Each of a tugger's two driven wheels needs a rotating hub that takes the chain and carries the wheel; 600 a year. Measure outward along the axle from the chain's middle plane, z = 0.

The chain is 06B, pitch 9.525 mm, driven by 17 teeth at 100 rpm; the wheel should turn at 85 rpm. Its plates reach 4.1 mm inside the pitch line, and the connecting link up to 10 mm to either side.

The fixed axle has a 26 mm collar up to z = 21.5, then a 20 mm seat for two bearings, 20 × 42 × 12, up to z = 45.5. The wheel's web bears at z = 45.5. It has a 78 mm recess, 2 mm deep, a 36 mm bore and four 6.6 mm holes on a 64 mm circle. Its rim leaves 63 mm radius free.

Loads: 390 N on the wheel at z = 33.5, and 14 Nm peak.

Speed fixes the teeth: 17 × 100 / 85 = 20. Their pitch radius is 30.4 mm, so the peak chain pull is 14 / 0.0304 = 460 N.

I make sprocket and bearing hub in one piece, which saves a joint in the torque path. It is C45, turned, with milled teeth, and blackened. The bearing seat and the wheel's 78 mm pilot are turned in one chucking, so the wheel runs true to its bearings.

Both bearings enter from outside against a shoulder with a 36 mm bore, which clears the axle's collar. The wheel's web then closes the seat. The wheel's load falls midway between the two bearings.

Next to the teeth, a neck of 50 mm diameter lets the chain's plates pass with just under 1 mm to spare and still leaves 4 mm round the bearings. The 10 mm flange is tapped M6 for the wheel.

The part in CadQuery (millimetres):

```python
"""Wheel sprocket. Here z runs outward along the axle from the tugger's middle: the chain's middle plane, z = 0 in the brief, is at z = 90.5."""

from math import cos, dist, pi, radians, sin
import cadquery as cq


def polar(radius, angle):
    return radius * cos(radians(angle)), radius * sin(radians(angle))


def circle_of(diameter, count, start=45):
    return [polar(diameter / 2, start + k * 360 / count) for k in range(count)]


WHEEL_X = 124
BEARING_X, BEARING_END = WHEEL_X - 12, WHEEL_X + 12  # two 6004 side by side
CHAIN_PITCH = 9.525
CHAIN_ROLLER = 6.35
CHAIN_X = 90.5
TOOTH_W = 5.3
WHEEL_TEETH = 20
TOOTH_IN, TOOTH_OUT = CHAIN_X - TOOTH_W / 2, CHAIN_X + TOOTH_W / 2
HUB_SCREWS = circle_of(64, 4)
HUB_BORE = 36
HUB_PILOT = 78
HUB_SEAT = 41.98  # 42 N7


def pitch_radius(teeth):
    return CHAIN_PITCH / 2 / sin(pi / teeth)


def tip_radius(teeth):
    return round(pitch_radius(teeth) + 1.7, 1)


SPOOL_FLANGE = BEARING_END - 10  # the wheel sprocket is the hub that runs on the bearings; the wheel is screwed to its flange
NECK = 50  # groove that lets the chain's plates pass: diameter
WHEEL_SPROCKET_PROFILE = [(HUB_BORE / 2, TOOTH_IN, 0.5), (tip_radius(WHEEL_TEETH), TOOTH_IN, 1), (tip_radius(WHEEL_TEETH), TOOTH_OUT),
                          (NECK / 2, TOOTH_OUT), (NECK / 2, SPOOL_FLANGE),
                          (HUB_PILOT / 2, SPOOL_FLANGE, 0.5), (HUB_PILOT / 2, BEARING_END, 0.5), (HUB_SEAT / 2, BEARING_END, 0.8),
                          (HUB_SEAT / 2, BEARING_X), (HUB_BORE / 2, BEARING_X)]


def outline(*corners):
    """The points of a closed outline. A third number chamfers that corner."""
    points = []
    for i, (x, y, *size) in enumerate(corners):
        if not size:
            points.append((x, y))
            continue
        for end in (corners[i - 1][:2], corners[(i + 1) % len(corners)][:2]):
            t = size[0] / dist((x, y), end)
            points.append((x + t * (end[0] - x), y + t * (end[1] - y)))
    return points


SEAT_R = CHAIN_ROLLER / 2 + 0.1


def tooth_gap(teeth):
    """The gap on +x: a seat for the roller, and flanks that are arcs about the neighbouring rollers."""
    radius, flank = pitch_radius(teeth), CHAIN_PITCH - SEAT_R
    next_x, next_y = polar(radius, 360 / teeth)
    points = [(next_x + dx, next_y + dy) for dx, dy in (polar(flank, 180 / teeth - 90 + swing) for swing in (0, 19, 38))]
    other = [(x, -y) for x, y in points]
    return (
        cq.Workplane("XY", origin=(0, 0, TOOTH_IN - 1))
        .moveTo(*points[0])
        .threePointArc(points[1], points[2])
        .lineTo(*other[2])
        .threePointArc(other[1], other[0])
        .threePointArc((radius - SEAT_R, 0), points[0])
        .close()
        .extrude(TOOTH_W + 2)
    )


sprocket = (
    cq.Workplane("XZ")
    .polyline(outline(*WHEEL_SPROCKET_PROFILE))
    .close()
    .revolve(360, (0, 0, 0), (0, 1, 0))
)

gap = tooth_gap(WHEEL_TEETH)
for k in range(WHEEL_TEETH):
    sprocket = sprocket.cut(gap.rotate((0, 0, 0), (0, 0, 1), k * 360 / WHEEL_TEETH))

screw_holes = (
    cq.Workplane("XY", origin=(0, 0, SPOOL_FLANGE))
    .pushPoints(HUB_SCREWS)
    .circle(6 / 2)
    .extrude(BEARING_END - SPOOL_FLANGE)
)

result = sprocket.cut(screw_holes)
```
